- This runner supports the right front of a dung pickup. It works along walls and has to fetch dung out of the corner at their foot.
- Datum: outer face of the pickup's cheek, x outward; z from the ground; y ahead of the rotor axis.
- Fixing to the cheek: two M8 screws at y 67 and 110, z 48, entering by 26.
- The cheek's front edge runs from y 130 at z 20 up to y 175 at z 88.
- Wearing sole below it, 12 thick: M6 at x 60, y 55 and 150.
- A chain guard hangs over its rear part: underside at z 82, back from y 70.
- A rubber skirt lies behind y 31.
- It may reach out to x 90 and ahead to y 260.
- 135 N rests on it; a kerb may push with 1,200 N.
- Number: 25 a year.

To clear a wall's foot, the leading point must run at the outermost edge and everything behind it must lead inward. So the front is a wedge: 8 wide at the tip, then slanting in by 77 over a length of 117 until it meets the cheek.

I mill it from a sawn HDPE block, 85 wide and 210 long. The plastic slides along masonry without marking it much and holds the screws' threads directly.

The top lies at z 76, 6 below the chain guard, and slopes down to the tip, which is only 8 high. That slope is 23 degrees, so wet dung may cling to it; behind y 140 the top is level, and what lands there stays until it is brushed off. The underside rises from z 12 to 22 at the tip, so the point rides over joints in the paving.

The fine tip will wear and chip first. The M8 threads sit behind the wedge, where the block has its full width.

The model, in OpenSCAD:

```openscad
// Right skid. Pointed, to draw dung from along a wall; its underside sweeps up to the point.
//
// x = 0 is the cheek's outer face, and outward is -x. Ahead is -y, with the rotor's axis at y = -975. z = 0 is the ground.

$fn = 96;
eps = 0.01;

CHEEK_X = 401;
CHEEK_T = 4;
CHEEK_OUT = CHEEK_X + CHEEK_T;
BAR_Z = 108;
BAR_X = [-425, 490];
SKID_REAR = -1012;
SKID_BOLTS = [[-1085, 48], [-1042, 48]];
SKID_THREAD = 32;
WEDGE_W = 85;
WEDGE_H = 76;
WEDGE_TIP = [-1222, 22];
WEDGE_POINT = 8;
WEDGE_FLARE = -1105;
SHOE_T = 12;
SHOE_Y = -1194;
SHOE_THREAD = 24;
SHOE_SCREWS = [[60, -1125], [60, -1030]];  // from the cheek, and along it
SKID_W = BAR_X[1] - CHEEK_OUT;

// A blind thread down from the origin, with the tap drill running three pitches on to its point.
module tapped(d, depth) {
    pitch = lookup(d, [[6, 1], [8, 1.25], [10, 1.5]]);
    core = round((d - pitch + 0.01) * 10) / 10;
    drilled = depth + 3 * pitch;
    rotate_extrude()
        polygon([
            [0, eps],
            [0, -drilled - 0.3 * core],
            [core / 2, -drilled],
            [core / 2, -depth],
            [d / 2, -depth],
            [d / 2, eps]
        ]);
}

RIGHT_SKID_SIDE = [
    WEDGE_TIP,
    [SHOE_Y, SHOE_T],
    [SKID_REAR, SHOE_T],
    [SKID_REAR, WEDGE_H],
    [WEDGE_FLARE - 10, WEDGE_H],
    [WEDGE_TIP[0], WEDGE_TIP[1] + WEDGE_POINT]
];
RIGHT_SKID_PLAN = [
    [-WEDGE_W, WEDGE_TIP[0]],
    [WEDGE_POINT - WEDGE_W, WEDGE_TIP[0]],
    [0, WEDGE_FLARE],
    [0, SKID_REAR],
    [-WEDGE_W, SKID_REAR]
];

// What the two views have in common.
module skid(side_view, plan) {
    intersection() {
        rotate([90, 0, 90])
            linear_extrude(height = 2 * SKID_W, center = true)
                polygon(side_view);
        linear_extrude(height = BAR_Z)
            polygon(plan);
    }
}

difference() {
    skid(RIGHT_SKID_SIDE, RIGHT_SKID_PLAN);
    for (q = SKID_BOLTS)
        translate([0, q[0], q[1]])
            rotate([0, 90, 0])
                tapped(8, SKID_THREAD);
    for (s = SHOE_SCREWS)
        translate([-s[0], s[1], SHOE_T])
            rotate([180, 0, 0])
                tapped(6, SHOE_THREAD);
}
```
